- Two of these, one above the other, carry an upright bar that holds wafers in their cassette. They swing it clear as the pod's door drops.
- Datum: the link's pivot axis on the frame, along x, with x = 0 in the middle.
- Frame: polycarbonate snap seats, 4.3 mm bore, from x = ±67 to ±71. A flat face 3 mm behind the axis, from x = ±62 to ±67, can take stops.
- Bar: two snap clips of 4.3 mm bore, from x = ±3.5 to ±7.5. With the door shut, their axis is 13.16 mm in front of the datum and 4.79 mm below it.
- Motion: the bar must move back 8 mm by its own weight, and the rising door must be able to lift it again. Upward, stop 5° past the shut position.
- Load: the wafers push with an estimated 9 N, shared by two links.
- Washed in deionised water, dried at up to 60 °C; no grease.
- Make 10,000 a year.

The shut position sets 14 mm between the two axes, with the link drooping 20°. A further swing of 50° moves the bar back 14 x (cos 20° - cos 70°) = 8.4 mm.

The swing ends there. At 70° the door still has a lever of 14 x cos 70° = 4.8 mm to lift the bar; a link hanging straight down would give it none. Spurs and heels near both ends have flats that meet the frame at 70° and at 15°.

The link is wide at the frame and tapers toward the bar, so seats 134 mm apart keep the bar square although its clips sit close together. A 15.6 mm notch frees the clips, with 0.3 mm at each side. Collars run against the frame's seats with the same gap.

Each half carries 9/(4 x cos 20°) = 2.4 N over 63.5 mm, or 152 N·mm. On the 7.5 x 3 mm left behind the notch that is under 6 MPa.

PEEK, here a static-dissipative grade, runs dry in polycarbonate and stands the washing. Injection moulding forms the 4 mm journals and the pin in one piece.

The part in build123d (millimetres):

```python
"""Pivot link. Lying flat, journals on the x axis, the retainer's pin toward -y."""

from build123d import *

DRAFT = 1
PLAY = 0.3  # between moulded pieces that run
FRAME_Y = 121.5
RAIL_OUT = 71
LUG_T = 4
PIVOT_Y = 118.5
JOURNAL_D = 4
JOURNAL_X = 76
LINK_LENGTH, LINK_T, LINK_DROOP, LINK_SWING, OVERTRAVEL = 14, 3, 20, 50, 5
LINK_NOSE_X, LINK_END_W, SPUR_X, SPUR_W, HEEL_H = 16, 5.5, 64.4, 2.6, 3
THRUST_D, THRUST_T = 5.4, 1.2
CLIP_X = 5.5
CLIP_T = 4
CUT = Mode.SUBTRACT


def drafted(sketch, start, end, draft=DRAFT, mode=Mode.ADD):
    """Extrudes a sketch from height start to height end, up or down, narrowing as it goes."""
    solids = [Solid.extrude_taper(face, (0, 0, abs(end - start)), draft) for face in sketch.faces()]
    add([Pos(0, 0, start) * (s if end > start else s.mirror(Plane.XY)) for s in solids], mode=mode)


def block(length, width, start, end, radius=0, draft=DRAFT, mode=Mode.ADD):
    """A drafted pad, rib or pocket."""
    with BuildSketch(mode=Mode.PRIVATE) as plan:
        RectangleRounded(length, width, radius) if radius else Rectangle(length, width)
    drafted(plan.sketch, start, end, draft, mode)


shoulder, gap = RAIL_OUT - LUG_T - PLAY, CLIP_X + CLIP_T / 2 + PLAY
half = [(LINK_NOSE_X, -LINK_LENGTH), (shoulder - 0.5, -LINK_END_W), (shoulder - 0.5, 0)]
with BuildPart() as link:
    with BuildSketch():
        Polygon(*half, *[(-x, y) for x, y in reversed(half)], align=None)
        with Locations((0, -LINK_LENGTH)):
            Rectangle(2 * gap, 13, mode=CUT)
    extrude(amount=LINK_T / 2, both=True)
    Cylinder(JOURNAL_D / 2 + 0.2, 2 * shoulder, rotation=(0, 90, 0))
    with GridLocations(2 * shoulder - THRUST_T, 0, 2, 1):  # collars run against the frame's lugs
        Cylinder(THRUST_D / 2, THRUST_T, rotation=(0, 90, 0))
    Cylinder(JOURNAL_D / 2, 2 * JOURNAL_X, rotation=(0, 90, 0))
    chamfer(link.edges().filter_by(lambda e: abs(e.center().X) > JOURNAL_X - 0.1), 0.6)
    with Locations((0, -LINK_LENGTH)):
        Cylinder(JOURNAL_D / 2, 2 * LINK_NOSE_X + 4, rotation=(0, 90, 0))

    # A spur below and a heel above meet the frame at the two ends of the swing
    with GridLocations(2 * SPUR_X, 0, 2, 1), Locations((0, 2 - LINK_END_W)):
        block(SPUR_W, 3, 0, -6)
    with BuildSketch(Plane.YZ.offset(-SPUR_X), Plane.YZ.offset(SPUR_X)):
        Polygon((0, 0), (2, 0), (4.2, HEEL_H), (0, HEEL_H), align=None)
    extrude(amount=SPUR_W / 2, both=True)
    for droop in (LINK_DROOP + LINK_SWING, LINK_DROOP - OVERTRAVEL):
        to_frame = Vector(0, 1, 0).rotate(Axis.X, -droop)
        split(bisect_by=Plane(to_frame * (FRAME_Y - PIVOT_Y), z_dir=to_frame), keep=Keep.BOTTOM)

result = link.part
```
